This piston works in one of two parallel air cylinders that drive a vacuum valve's gate.

The cylinder is hard anodised aluminium, 72 mm in bore and 97 mm long between flat ends. Heights count from its lower end. The stroke is 82 mm, and the piston must stop softly at both ends, half a million times. A rod guide fills the middle 33 mm of the lower end; land outside it. Air at up to 0.6 MPa enters through the bore wall at each end, through mouths 2.5 mm high. No seal or guide ring may run over them.

The 20 mm rod ends in a shoulder, 1.5 mm above the lower end when the piston is down. From it rises an M12 x 1 nose, 12 mm long, with a 2 mm relief at its foot. The rod has flats for a spanner, so the piston needs a hold too.

The drive heats up when the valve is baked at 120 °C. Yearly need: 120.

Stroke and cylinder leave 97 - 82 = 15 mm for the piston and its stops. The piston takes 12, and a rubber ring stands 1.5 mm out of each face. Each ring is 4 mm thick in a groove 2.5 deep, and lands on a circle of 38 to 50 mm, outside the rod guide.

The body is turned from 6061-T6 to 71.6 mm, which keeps its metal 0.2 mm off the anodised bore. A PTFE band near the lower face does the guiding. Above it a 3 mm O-ring is squeezed 0.5 mm. With the piston down, the band's groove starts 3.3 mm above the cylinder's end; with the piston up, the O-ring's groove stops 3.5 mm short of the other. Both stay clear of the 2.5 mm air mouths.

Closing air pulls the rod through the M12 x 1 thread with 3757 mm² x 0.6 MPa = 2.25 kN. Over 9 mm of engagement that is about 7 MPa, so aluminium threads will do. Two 4 mm holes in the top take a pin spanner.

CAD program (FreeCAD, mm):

```python
"""Piston. Heights count from its lower face, which is 1.5 mm above the cylinder's lower end when the piston is down."""

import FreeCAD as App
import Part
from FreeCAD import Vector

DOWN = Vector(0, 0, -1)
SIDES = (-1, 1)
POINT = 0.3  # a drill's point, in diameters
BORE_D = 72
ROD_NOSE = 12
PISTON_D, PISTON_T, END_GAP = 71.6, 12, 1.5
PISTON_RING, PISTON_RING_H, PISTON_GROOVE_W = (67, 3), 8, 4
BAND_ID, BAND_W, BAND_H = 69, 2.5, 1.8
BUMPER_OD, BUMPER_ID, BUMPER_T = 50, 38, 4
SPANNER_X, SPANNER_D = 13, 4


def drilled(shape, places, way, d, depth):
    for place in places:
        hole = Part.makeCylinder(d / 2, depth, place, way)
        point = Part.makeCone(d / 2, 0, POINT * d, place + way * depth, way)
        shape = shape.cut(hole.fuse(point))
    return shape


def ring_groove(shape, inner_d, outer_d, z, width):
    """Cuts a groove about z, with its middle at that height."""
    ring = tube(outer_d, inner_d, width)
    return shape.cut(ring.translated(Vector(0, 0, z - width / 2)))


def tube(outer_d, inner_d, length):
    outer = Part.makeCylinder(outer_d / 2, length)
    return outer.cut(Part.makeCylinder(inner_d / 2, length))


part = tube(PISTON_D, ROD_NOSE, PISTON_T)
part = ring_groove(part, PISTON_RING[0], BORE_D, PISTON_RING_H, PISTON_GROOVE_W)
part = ring_groove(part, BAND_ID, BORE_D, BAND_H + BAND_W / 2, BAND_W)
for z in (0, PISTON_T):
    part = ring_groove(part, BUMPER_ID, BUMPER_OD, z, 2 * (BUMPER_T - END_GAP))
part = drilled(part, [Vector(s * SPANNER_X, 0, PISTON_T) for s in SIDES], DOWN, SPANNER_D, SPANNER_D)

result = part
Part.show(result)
```
